This is the moving valve member of a toilet flapper: it shuts the tank's outlet and swings up on two pegs when a chain lifts it. Datum: the outlet's centre on the seat plane, x towards the pegs, z up.

- Seat ring between 54 and 62 mm in diameter, round a 50 mm bore. It must stay covered when the member lands up to 3 mm off centre.
- Pegs 5 to 6.5 mm in diameter, axis at x 57.5, z 6.4, working lengths centred at y ±21.5. A 25.4 mm overflow tube stands on that axis and must not stop the swing before 60°.
- Water load 2 kPa. Opening pull at most 6 N.
- The chain has 3.2 mm beads and ends in a steel washer, 7 mm in diameter and 0.61 mm thick, above its last bead. It pulls up with 20 N at worst.
- A separate 0.24 N float times the closing, so the open member must hold almost no air.
- Cold chlorinated water; fitted without tools; under 40 g.
- 300,000 a year.

Sealing, stretching over pegs and surviving chlorine point to one injection moulding in SEBS rubber, about 60 Shore A, filled to sink.

The 76 mm disc covers a 62 mm ring with 7 mm to spare and, centred on its pegs, clears the tube to about 63°. Below it a 40 mm plug limits sideways drift to 5 mm. The plug is hollow, since its 36 cm³ in solid rubber would break the mass limit, and it drains through a 13 mm neck. A 4 mm vent just under the disc, on the chain's side, floods it when open.

Eight ribs stiffen the 2.5 mm disc across the bore's edge. The 7.8 mm hinge holes are loose, so the disc finds its own seat.

The chain's lug is 23.2 mm beyond the centre. That gives a leverage of 80.7 / 57.5 = 1.4 and an opening pull of about 4.5 N. Its 3.5 mm roof has a 3.4 mm hole for the beads, over a pocket open to the front for the washer. The roof's strength and the neck's stretch off the mandrel need tests.

CAD program (FreeCAD, mm):

```python
"""Body."""

import FreeCAD as App
import Part
from FreeCAD import Vector
from math import copysign, cos, pi, radians, sin, sqrt, tan

DRAFT, EDGE_R = 1.5, 0.6
DISC_D, DISC_T = 76, 2.5
LEDGE_H, LEDGE_W = 1.8, 0.5  # the step round the rim and behind the arms, where the mould parts
DOME_D, DOME_H, SHOULDER_H, SHOULDER_R = 42, 14.8, 12, 6
GATE_D, GATE_DIMPLE_D, GATE_DIMPLE_DEPTH = 1.5, 4, 0.4
BULB_D, BULB_H, BULB_SIDE, BULB_R = 40, 36, 5, 37.5  # swings clear of the flush valve's 50 bore
NECK_D, NECK_H = 16, 2.5
WALL, NECK_BORE, NECK_LAND, NECK_R = 2, 13, 3.5, 2  # air chamber
VENT_D, VENT_DEPTH = 4, 5  # below the seal on the lug's side: the open bulb floods, so the float alone times the flush
RIBS, RIB_T, RIB_H, RIB_ROOT, RIB_TIP = 8, 1.5, 7.4, 19, 32
ARM_SPACING, ARM_T, ARM_H = 43, 4.2, 12.3  # astride the flush valve's 1 in overflow tube
ARM_ROOT, ARM_KNEE, ARM_END, ARM_CORNER_R, ARM_EDGE_R = 27, 54.5, 67.5, 2, 1.4
PIVOT_X, PIVOT_Z, PIVOT_D = 57.5, 6.4, 7.8  # runs on the flush valve's 5 to 6.5 pegs
LUG_W, LUG_H, LUG_REACH, LUG_EDGE_R, PAD_W, PAD_H = 11, 13.5, 28.5, 0.8, 11.5, 2.8
POCKET_W, POCKET_BACK, ROOF_T = 7.5, 19.5, 3.5
ANCHOR_X, DIMPLE_D, DIMPLE_DEPTH = -23.2, 7, 0.5
ANCHOR_D = 3.4  # the chain drops through
LEAN = tan(radians(DRAFT))
ORIGIN, X, Y, Z = Vector(0, 0, 0), Vector(1, 0, 0), Vector(0, 1, 0), Vector(0, 0, 1)


def trapezoid(x, width, height):
    """Corners of a drafted section that stands on its wide side."""
    top = width / 2 - height * LEAN
    corners = [(-width / 2, 0), (width / 2, 0), (top, height), (-top, height), (-width / 2, 0)]
    return [Vector(x, y, z) for y, z in corners]


def dome_radius(crown, shoulder):
    """Radius of the arc that leaves the crown level and ends at the shoulder."""
    rise = crown.z - shoulder.z
    return (shoulder.x ** 2 / rise + rise) / 2


def arc_centre(start, end, radius):
    """Centre of the arc that bulges outwards on its way down from start to end."""
    chord = end - start
    return (start + end) * 0.5 + Y.cross(chord).normalize() * sqrt(radius ** 2 - chord.Length ** 2 / 4)


def make_arc(start, end, centre):
    """The short arc from start to end."""
    radius = (start - centre).Length
    middle = centre + ((start + end) * 0.5 - centre).normalize() * radius
    return Part.Arc(start, middle, end).toShape()


def rounded_arc(start, corner, end, radius, corner_r):
    """Arc to a rounded corner and line on to the end; a hollow corner has a negative radius."""
    centre = arc_centre(start, corner, radius)
    along = (end - corner).normalize()
    offset = corner + Y.cross(along) * corner_r - centre
    reach = offset.dot(along)
    root = sqrt(reach ** 2 - offset.dot(offset) + (radius - corner_r) ** 2)
    run = -reach - copysign(root, corner_r)
    corner_centre = centre + offset + along * run
    arc_end = centre + (corner_centre - centre).normalize() * radius
    line_start = corner + along * run
    return [
        make_arc(start, arc_end, centre),
        make_arc(arc_end, line_start, corner_centre),
        Part.makeLine(line_start, end),
    ]


def turn(half):
    """Revolve the edges of a half section about Z."""
    return Part.Face(Part.Wire(half)).revolve(ORIGIN, Z, 360)


def make_arm():
    back = ARM_END - LEDGE_W
    section = Part.Face(Part.makePolygon(trapezoid(0, ARM_T, 2 * ARM_H))).extrude(X * ARM_END)
    ledge = Part.Face(Part.makePolygon(trapezoid(ARM_END - ARM_T, ARM_T, LEDGE_H))).extrude(X * ARM_T)
    pivot = Part.makeCylinder(PIVOT_D / 2, 2 * ARM_T, Vector(PIVOT_X, -ARM_T, PIVOT_Z), Y)

    outline = [(ARM_ROOT, 0), (back, 0), (back, ARM_H), (ARM_KNEE, ARM_H), (ARM_ROOT, DISC_T), (ARM_ROOT, 0)]
    arm = Part.Face(Part.makePolygon([Vector(x, -ARM_T, z) for x, z in outline])).extrude(Y * (2 * ARM_T))
    corners = [
        edge for edge in arm.Edges
        if abs(edge.CenterOfMass.y) < 0.01 and edge.CenterOfMass.z > ARM_H - 0.01
    ]
    arm = arm.makeFillet(ARM_CORNER_R, corners).common(section)
    sides = [
        edge for edge in arm.Edges
        if abs(edge.CenterOfMass.y) > 0.1 and edge.CenterOfMass.z > DISC_T
    ]
    return arm.makeFillet(ARM_EDGE_R, sides).fuse(ledge).cut(pivot)


def make_rib():
    radius, draft = RIB_T / 3, radians(DRAFT)
    z = RIB_H - radius
    y = RIB_T / 2 - z * LEAN - radius / cos(draft)
    right = [Vector(RIB_ROOT, RIB_T / 2, 0)] + [
        Vector(RIB_ROOT, y + radius * cos(angle), z + radius * sin(angle))
        for angle in (draft, (draft + pi / 2) / 2, pi / 2)
    ]
    left = [Vector(point.x, -point.y, point.z) for point in right]
    section = Part.Face(Part.Wire([
        Part.makeLine(left[0], right[0]),
        Part.makeLine(right[0], right[1]),
        Part.Arc(right[1], right[2], right[3]).toShape(),
        Part.makeLine(right[3], left[3]),
        Part.Arc(left[3], left[2], left[1]).toShape(),
        Part.makeLine(left[1], left[0]),
    ]))
    slope = Vector(RIB_TIP - RIB_ROOT, 0, DISC_T - RIB_H)
    rib = section.extrude(slope * (1 + RIB_T / slope.Length))
    above = Part.makeBox(2 * DISC_D, DISC_D, DISC_D, Vector(-DISC_D, -DISC_D / 2, LEDGE_H))
    return rib.common(above)


def make_pocket():
    """The room under the lug's roof, open to the front."""
    height = LUG_H - ROOF_T - PAD_H
    pocket = Part.makeBox(DISC_D, POCKET_W, height, Vector(-POCKET_BACK - DISC_D, -POCKET_W / 2, PAD_H))
    edges = [
        edge for edge in pocket.Edges
        if edge.CenterOfMass.z > PAD_H + height - 0.01 and abs(edge.CenterOfMass.y) > 0.1
    ]
    return pocket.makeFillet(LUG_EDGE_R, edges)


def make_chamber():
    """The air chamber in bulb and dome, which drains through the neck."""
    crown = Vector(0, 0, DOME_H - DISC_T)
    shoulder = Vector(BULB_D / 2 - WALL - (SHOULDER_H - WALL + BULB_SIDE) * LEAN, 0, SHOULDER_H - WALL)
    belly, neck = Vector(BULB_D / 2 - WALL, 0, -BULB_SIDE), Vector(NECK_BORE / 2, 0, NECK_LAND - BULB_H)
    mouth = Vector(NECK_BORE / 2, 0, -BULB_H)
    half = rounded_arc(crown, shoulder, belly, dome_radius(crown, shoulder), SHOULDER_R - WALL)
    half += rounded_arc(belly, neck, mouth, BULB_R - WALL, -NECK_R)
    half += Part.makePolygon([mouth, Vector(0, 0, -BULB_H), crown]).Edges
    return turn(half)


vented = True

arm, rib, pocket, chamber = make_arm(), make_rib(), make_pocket(), make_chamber()
crown, shoulder = Vector(0, 0, DOME_H), Vector(DOME_D / 2 - SHOULDER_H * LEAN, 0, SHOULDER_H)
rim = Vector(DISC_D / 2 - LEDGE_W, 0, DISC_T)
belly, neck = Vector(BULB_D / 2 - BULB_SIDE * LEAN, 0, -BULB_SIDE), Vector(NECK_D / 2, 0, NECK_H - BULB_H)
lip = Vector(NECK_D / 2, 0, -BULB_H)

# Chain lug, and the pad that runs from it to the rim
inset = LUG_H * LEAN
lug = Part.makeWedge(
    -LUG_REACH, 0, -LUG_W / 2, -LUG_W / 2 + inset, -LUG_REACH + inset,
    0, LUG_H, LUG_W / 2, LUG_W / 2 - inset, -inset,
).rotated(ORIGIN, X, 90)
lug = lug.makeFillet(
    LUG_EDGE_R,
    [edge for edge in lug.Edges if edge.CenterOfMass.z > DISC_T and edge.CenterOfMass.x < -WALL],
)
pad = Part.makeBox(DISC_D, PAD_W, PAD_H, Vector(-DISC_D, -PAD_W / 2, 0))
pad = pad.common(Part.makeCylinder(DISC_D / 2, PAD_H))
top_edges = [edge for edge in pad.Edges if edge.BoundBox.ZMin > DISC_T]
pad = pad.makeFillet(EDGE_R, [min(top_edges, key=lambda edge: edge.CenterOfMass.x)])

# Dome, disc, bulb and neck
dome_foot = Vector(DOME_D / 2, 0, DISC_T)
half = rounded_arc(crown, shoulder, dome_foot, dome_radius(crown, shoulder), SHOULDER_R)
half += Part.makePolygon([
    dome_foot,
    rim,
    Vector(rim.x, 0, LEDGE_H),
    Vector(DISC_D / 2, 0, LEDGE_H),
    Vector(DISC_D / 2, 0, 0),
    Vector(BULB_D / 2, 0, 0),
    belly,
]).Edges
half.append(make_arc(belly, neck, arc_centre(belly, neck, BULB_R)))
half += Part.makePolygon([neck, lip, Vector(0, 0, -BULB_H), crown]).Edges
body = turn(half)
round_edges = [
    edge for edge in body.Edges
    if edge.isClosed() and any(edge.Vertexes[0].Point.isEqual(point, 0.01) for point in (rim, lip))
]
body = body.makeFillet(EDGE_R, round_edges)
body = body.rotated(ORIGIN, Z, 180)  # puts the seam under the lug
body = lug.fuse(pad).fuse(body).cut(chamber).cut(pocket)
if vented:
    vent = Part.makeCylinder(VENT_D / 2, 2 * WALL, Vector(-BULB_D / 2, 0, -VENT_DEPTH), X)
    body = body.cut(vent)

# Ribs and hinge arms
for i in range(RIBS):
    body = body.fuse(rib.rotated(ORIGIN, Z, 360 / RIBS * i))
for y in (-ARM_SPACING / 2, ARM_SPACING / 2):
    body = body.fuse(arm.translated(Vector(0, y, 0)))

# Dimples round the gate's stub and the chain's hole
for x, z, d, depth in (0, DOME_H, GATE_DIMPLE_D, GATE_DIMPLE_DEPTH), (ANCHOR_X, LUG_H, DIMPLE_D, DIMPLE_DEPTH):
    radius = d * d / 8 / depth + depth / 2
    body = body.cut(Part.makeSphere(radius, Vector(x, 0, z - depth + radius)))
body = body.fuse(Part.makeCylinder(GATE_D / 2, WALL, Vector(0, 0, DOME_H - WALL)))
body = body.cut(Part.makeCylinder(ANCHOR_D / 2, ROOF_T, Vector(ANCHOR_X, 0, LUG_H - ROOF_T)))

result = body.removeSplitter()
Part.show(result)
```
